Seventy of these, pinned in a loop, make one track of an indoor robot; 280,000 a year. Lengths in mm from the link's own pin axis and the track's middle.

- The next pin is 9.7 away. Pins have a 1.5 shank, 32.6 long, a 2.6 head, and a 1.7 knurl, 3 long, below the head. They must stay put, yet push out for repair.
- Wheels, 38 in diameter and 10 wide, roll along the middle, 2 inside the pin line, and need guiding sideways. Links fold 26 degrees round them.
- Two sprocket discs, each 2 thick, run 11 to either side of the middle. Their teeth are 3.3 long at the root and drive both ways.
- The frame stands 23 from the middle on one side. Two of the wheels on each side can be shifted in slots, which together span 11.4 of track length; a new track leaves about 4.8 of this for growth.

The pull reaches 30 N. The outer side must grip carpet and ribbed ramps. Humidity varies.

This quantity calls for a multi-cavity mould. PA6 suits the hinges: tough, and slippery on steel. But it swells in damp air, by about 0.7% from dry to room humidity: 0.007 × 70 × 9.7 = 4.8 mm on a whole track, and more in wetter air. Shifting the two wheels in their slots draws out about 4.8 mm, so room humidity leaves nothing to spare. A track that grows further, in wetter air or by wear, is set again with one link less: the slots' whole span of 11.4 mm is more than the link's 9.7 mm.

Five knuckles carry the link's own pin and four reach to the next, with 0.3 mm between neighbours. The link's own holes are 1.55 mm, so only the pin's knurl grips. The next link's pin turns in 1.75 mm holes, set back 0.12 mm so that a taut track keeps its pitch. At 30 N the four knuckles bear on the pin with 30 / (12 × 1.5) = 1.7 MPa.

Two horns, 6 mm high, stand 12 mm apart at their feet and leave 1 mm on each side of a wheel. Outside them, windows 3.8 mm wide take the teeth.

A 4 mm cleat crosses the outer side, backed by small ribs and notched along its edge. Tabs widen the link to 40 mm, 3 mm short of the frame, and the pin's head lies in the notch between neighbouring links' tabs.

CAD program (FreeCAD, mm):

```python
"""Track link. Its own pin lies on the x axis, the next link's at y = PITCH; the wheels roll on z = -KNUCKLE_R."""

import math
import FreeCAD as App
import Part
from FreeCAD import Vector

SIDES = (-1, 1)
SHEET = 2
PITCH = 9.7
TRACK_W = 40
KNUCKLE_R, LINK_GAP = 2, 0.3
LINK_LEAD = 0.3  # lead-in on the knuckles' noses and at the outer mouths of the pin holes
PIN_KNUCKLES = [(0, 5.6), (7.65, 2.9), (14.6, 3.4)]  # middle and width, to each side
FREE_KNUCKLES = [(4.5, 2.8), (11, 3.2)]
HINGE_W, FREE_W = (2 * middle + width for middle, width in (PIN_KNUCKLES[-1], FREE_KNUCKLES[-1]))
WEB_FROM, WEB_TO = KNUCKLE_R + LINK_GAP, PITCH - KNUCKLE_R - LINK_GAP
EDGE_L, RIM_T, RIM_H = 6.6, 0.9, 1.2
CLEAT_W, CLEAT_T, CLEAT_H, CLEAT_DRAFT = 31, 1.8, 4, 1.5
NOTCHES, NOTCH_STEP, NOTCH_W, NOTCH_DEPTH, NOTCH_SLANT = 6, 4.6, 1, 0.5, 30
RIB_XS, RIB_T, RIB_H, RIB_R = (0, 4.5, 8.6, 13.4), 1, 3, 4
HORN_X, HORN_H, HORN_FOOT, HORN_TIP = 7, 6, (2, 4.6), (1.2, 2.6)  # 1 clear of each side of a wheel, which may toe 3 degrees
TOOTH_WINDOW_W = 3.8
PIN_HOLE, PIN_FREE_HOLE = 1.55, 1.75  # the shank slides through both
FREE_HOLE_AT = PITCH - 0.12  # set back by its play, so that a taut track has the sprocket's pitch
LINK_HOLES = [(0, PIN_HOLE, HINGE_W), (FREE_HOLE_AT, PIN_FREE_HOLE, FREE_W)]  # y, diameter, length
POST_L = 20


def both_sides(xs):
    return sorted({s * x for x in xs for s in SIDES})


def block(x, width, y_from, y_to, z_from, z_to):
    """A box whose width is centred on x."""
    return Part.makeBox(width, y_to - y_from, z_to - z_from, Vector(x - width / 2, y_from, z_from))


def rectangle(x, y, z, width, length):
    """A level rectangular wire, centred on x, y."""
    corners = [(-1, -1), (1, -1), (1, 1), (-1, 1), (-1, -1)]
    return Part.makePolygon([Vector(x + i * width / 2, y + j * length / 2, z) for i, j in corners])


def chamfered_cylinder(radius, width, end_radius):
    """A cylinder about the x axis whose ends run at 45 degrees to end_radius."""
    half, edge = width / 2, abs(end_radius - radius)
    points = [(-half, 0), (half, 0), (half, end_radius), (half - edge, radius), (edge - half, radius), (-half, end_radius), (-half, 0)]
    section = Part.Face(Part.makePolygon([Vector(x, y, 0) for x, y in points]))
    return section.revolve(Vector(0, 0, 0), Vector(1, 0, 0), 360)


cleat_front, cleat_middle = WEB_TO - CLEAT_T, WEB_TO - CLEAT_T / 2
edge_from, edge_to = (PITCH - EDGE_L) / 2, (PITCH + EDGE_L) / 2

web = block(0, TRACK_W, edge_from, edge_to, -KNUCKLE_R, 0).cut([
    block(0, HINGE_W, -WEB_FROM, WEB_FROM, -KNUCKLE_R, 0),
    block(0, HINGE_W + 2 * LINK_GAP, WEB_TO, PITCH + WEB_FROM, -KNUCKLE_R, 0),
    *[block(x, TOOTH_WINDOW_W, 0, cleat_front, -KNUCKLE_R, 0) for x in both_sides([(POST_L + SHEET) / 2])],
])

# rims of the two edge tabs
rims = block(0, TRACK_W, edge_from, edge_to, 0, RIM_H).cut([
    block(0, TRACK_W - 2 * RIM_T, edge_from + RIM_T, edge_to - RIM_T, 0, RIM_H),
    block(0, HINGE_W, 0, PITCH, 0, RIM_H),
    block(0, HINGE_W + 2 * LINK_GAP, PITCH / 2, PITCH * 3 / 2, 0, RIM_H),
])
parts = [rims]

for y, root, top, knuckles in ((0, WEB_FROM, RIM_H, PIN_KNUCKLES), (PITCH, cleat_middle, KNUCKLE_R, FREE_KNUCKLES)):
    for middle, width in knuckles:
        for x in both_sides([middle]):
            parts.append(chamfered_cylinder(KNUCKLE_R, width, KNUCKLE_R - LINK_LEAD).translated(Vector(x, y, 0)))
            parts.append(block(x, width, min(y, root), max(y, root), -KNUCKLE_R, top))

# cleat, with its chevron notches
draft = CLEAT_H * math.tan(math.radians(CLEAT_DRAFT))
cleat = Part.makeLoft([
    rectangle(0, cleat_middle, 0, CLEAT_W, CLEAT_T),
    rectangle(0, cleat_middle, CLEAT_H, CLEAT_W - 2 * draft, CLEAT_T - 2 * draft),
], True, True)
notches = []
for k in range(NOTCHES):
    x = (k - (NOTCHES - 1) / 2) * NOTCH_STEP
    notch = block(x, NOTCH_W, cleat_middle - CLEAT_T, cleat_middle + CLEAT_T, CLEAT_H - NOTCH_DEPTH, CLEAT_H)
    notches.append(notch.rotated(Vector(x, cleat_middle, 0), Vector(0, 0, 1), math.copysign(NOTCH_SLANT, x)))
parts.append(cleat.cut(notches))

# ribs that back the cleat
rib_foot, rib_top = Vector(0, WEB_FROM, RIM_H), Vector(0, cleat_front, RIB_H)
chord = rib_top - rib_foot
sagitta = RIB_R - math.sqrt(RIB_R**2 - (chord.Length / 2) ** 2)
arc_middle = (rib_foot + rib_top) * 0.5 + Vector(0, chord.z, -chord.y) * (sagitta / chord.Length)
rib_back = Part.makePolygon([rib_top, Vector(0, cleat_middle, RIB_H), Vector(0, cleat_middle, 0), Vector(0, WEB_FROM, 0), rib_foot])
rib_arc = Part.Arc(rib_foot, arc_middle, rib_top).toShape()
rib = Part.Face(Part.Wire(rib_back.Edges + [rib_arc])).extrude(Vector(RIB_T, 0, 0))
parts += [rib.translated(Vector(x - RIB_T / 2, 0, 0)) for x in both_sides(RIB_XS)]

for x in both_sides([HORN_X]):  # guide horns
    parts.append(Part.makeLoft([
        rectangle(x, PITCH / 2, z, *size)
        for z, size in ((-KNUCKLE_R, HORN_FOOT), (-KNUCKLE_R - HORN_H, HORN_TIP))
    ], True, True))

link = web.multiFuse(parts).removeSplitter()
for y, hole, length in LINK_HOLES:
    link = link.cut(chamfered_cylinder(hole / 2, length, hole / 2 + LINK_LEAD).translated(Vector(0, y, 0)))

result = link.removeSplitter()
Part.show(result)
```
